On the near side of a microscope's arm, the steel sleeve that carries the focus pinion needs a plain bearing for its 8 mm journal. Distances count from the middle of the arm: the cast aluminium wall has a 12 mm bore and reaches from 17.6 to 22 mm, the pinion's teeth end at 7 mm, and a gear that turns with the sleeve begins at 26.5 mm with a 12 mm hub. The rack pushes on the pinion with up to 62 N, midway between this bearing and one on the other side, so about 31 N of it arrives here, and the tooth force on the overhanging gear adds up to 45 N; movement is slow, by hand and greased, without perceptible shake, in 20,000 instruments a year.

The wall alone would give only 4.4 mm of bearing, too short to keep the sleeve square. The bush therefore runs from 14 to 26.3 mm, well clear of the pinion teeth and 0.2 mm short of the gear. Over these 12.3 mm the pressure is at most 76 / (8 x 12.3) = 0.8 MPa.

Brass C360 runs well on a steel journal with grease and is quickly turned from bar. The seat is 12.04 mm, a press fit of 0.04 mm in the arm, and a short taper down to 11 mm starts it straight. A 15 mm flange stops against the outside of the wall, so pressing sets the depth without a gauge.

The bore is reamed to 8.07 mm. Pressing closes it by an estimated 0.02 mm and leaves about 0.05 mm to run. Bore and seat are cut in one chucking, because any offset between them would shift the pinion against its rack.

CAD program (CadQuery, mm):

```python
"""Sun gear bush."""

import cadquery as cq

TIGHT = 0.04
ARM_Y = 22
PINION_JOURNAL = 8
BUSH_D = 12
BUSH_END = 14
SUN_Z = (29.5, 32.5)

BUSH_PLAY = 0.07
SUN_HUB = SUN_Z[0] - 3
BUSH_FOOT = [(BUSH_D + TIGHT, ARM_Y), (BUSH_D + TIGHT, BUSH_END + 0.5), (BUSH_D - 1, BUSH_END)]
SUN_BUSH = [(14.4, SUN_HUB - 0.2), (15, SUN_HUB - 0.5), (15, ARM_Y), *BUSH_FOOT]


def through(profile, d):
    return [(d, profile[0][1]), (d, profile[-1][1])]


outside = SUN_BUSH
inside = through(SUN_BUSH, PINION_JOURNAL + BUSH_PLAY)

result = (
    cq.Workplane("XZ")
    .polyline([(d / 2, z) for d, z in outside + inside[::-1]])
    .close()
    .revolve(360, (0, 0, 0), (0, 1, 0))
)
```
